Needed: the body of a striker carriage that runs along a rail on four roller posts. Datum: midway between the front posts, y to the rear, x to the right.

- Posts: M4 screws at x = ±16 mm, y = 0 and 24. Their spacers, 7 mm across, bear on the underside.
- Striking bracket on top: M4 screws at x = ±8, y = 8.
- Dog underneath, which a rotor arm pushes to the rear: a plastic block from x = 13.5 with its front face at y = 30.5. It has two 2.9 mm tapping screws from above, at x = 16.5, y = 33.5 and 39.5.

The arm pushes with up to 6 N, at most 12 mm below the underside. It sweeps past in a plane that starts at x = 22.4, so this part may not reach that far. The front stop gives a mean of 60 N at every shot, near the bracket's screws. Mass costs ball speed. 2,000 a year.

Everything bolts flat to the top or the underside, so this is a flat plate, laser cut from 5052-H32 and anodised, with no bends.

Two things set the outline. The posts need 40 x 33 mm. The dog sits further back on the right only, so a tail 7.5 mm wide runs there to y = 43.5; carrying the full width that far would only add mass. The right edge at x = 20 stays 2.4 mm from the rotor arm.

Thickness is 2 mm. The worst section is the tail at the dog's front screw, where 4.3 mm of width remains. The arm's push gives 6 N x 13 mm = 78 N mm, or 27 MPa.

Post and bracket holes are 4.2 mm, with spare ones between the posts at 8 mm pitch. The dog's are 3.2 mm. Corners have a 1 mm radius.

The part in build123d (millimetres):

```python
"""Carriage plate. The origin lies between the front posts. The tail at the right carries the dog."""

from math import radians, sin
from build123d import *

GRID = 8
HOLE = 4.2  # for M4
BEAM_W = 10
SHORT_HOLES = 13
PLATE_T = 2
ROTOR_TURN = 12
ARM_R = (SHORT_HOLES - 1) * GRID / 2
FRONT_POST_A = 15.5
POST_SPAN = 24
CARRIAGE_W = 40
CARRIAGE_EDGE = 4.5
DOG_X = 13.5
DOG_T = 12
DOG_EDGE = 3
DOG_A = -ARM_R * sin(radians(ROTOR_TURN)) - BEAM_W / 2
DOG_SCREWS = [(DOG_EDGE, DOG_EDGE), (DOG_EDGE, DOG_T - DOG_EDGE)]
SCREW_CLEAR = 3.2

half, dog, rear = CARRIAGE_W / 2, FRONT_POST_A - DOG_A, POST_SPAN + CARRIAGE_EDGE
tail = DOG_X - 1
with BuildPart() as part:
    with BuildSketch() as outline:
        Polygon((-half, -CARRIAGE_EDGE), (half, -CARRIAGE_EDGE), (half, dog + DOG_T + 1), (tail, dog + DOG_T + 1), (tail, rear), (-half, rear), align=None)
        fillet(outline.vertices(), 1)
    extrude(amount=PLATE_T)
    with Locations((0, 0), (0, POST_SPAN)), GridLocations(GRID, 0, 5, 1):
        Hole(HOLE / 2)
    with Locations((0, GRID)), GridLocations(2 * GRID, 0, 2, 1):
        Hole(HOLE / 2)
    with Locations((DOG_X, dog)), Locations(*DOG_SCREWS):
        Hole(SCREW_CLEAR / 2)

result = part.part
```
